A ring guards the propeller of an underwater thruster. Four flat aluminium struts hold the ring, and they need a hub that fits round the motor pod.

- The pod is 90 mm across, painted, and must not be drilled. Its front face is the datum; from 28 mm behind it the pod is a mild steel tube with a 4 mm wall.
- The struts are 3 mm thick and stand at 0, 90, 180 and 270 degrees. Their inner edges lie 50 mm from the axis, from 24 to 60 mm behind the datum, and are welded on.
- Ring and struts weigh about 1 kg. Swimmers also pull on the ring by hand; a separate support steadies its front edge.
- The guard must come off the pod with a hand tool.
- Always wet, fresh or salt. Two a year.

The struts are aluminium and welded, so the hub is a weldable aluminium too: 6061-T6, bored from drawn tube. Tube wastes less than solid bar for a ring this thin.

The outside is 100 mm, where the struts end. The length is 40 mm, from 22 to 62 mm, which leaves 2 mm beyond each end of the strut for the weld. The bore is 90.7 mm. Its 0.35 mm a side gives room for the paint and for some distortion from four welds, and still leaves a 4.65 mm wall, enough for a short thread. Both ends of the bore are eased by 0.5 mm so that the collar starts onto the pod without scraping it.

Four M4 set screws at mid-length grip the pod and centre the collar in its play. They sit at 45 degrees to the struts, where a hex key can reach them and no weld covers them. Their points crush the pod's paint, and bare steel rusts in salt water, so each screw goes in with wet paint on its point, and the marks are painted again whenever the guard comes off.

The part in CadQuery (millimetres):

```python
"""Shroud collar."""

import cadquery as cq

POD_R = 45
COLLAR_D, COLLAR_Z, COLLAR_PLAY = 100, (22, 62), 0.35


def case_tube(r, bore_r, span):
    """A tube whose bore widens by 0.5 on the radius over the last 1.5 at each end."""
    return (
        cq.Workplane("XZ")
        .polyline([
            (r, span[0]),
            (r, span[1]),
            (bore_r + 0.5, span[1]),
            (bore_r, span[1] - 1.5),
            (bore_r, span[0] + 1.5),
            (bore_r + 0.5, span[0]),
        ])
        .close()
        .revolve(360, (0, 0, 0), (0, 1, 0))
    )


collar = case_tube(COLLAR_D / 2, POD_R + COLLAR_PLAY, COLLAR_Z)

# M4 holes that point at the z axis
hole = cq.Workplane("YZ", origin=(0, 0, sum(COLLAR_Z) / 2)).circle(4 / 2).extrude(COLLAR_D)
for angle in range(45, 360, 90):
    collar = collar.cut(hole.rotate((0, 0, 0), (0, 0, 1), angle))

result = collar
```
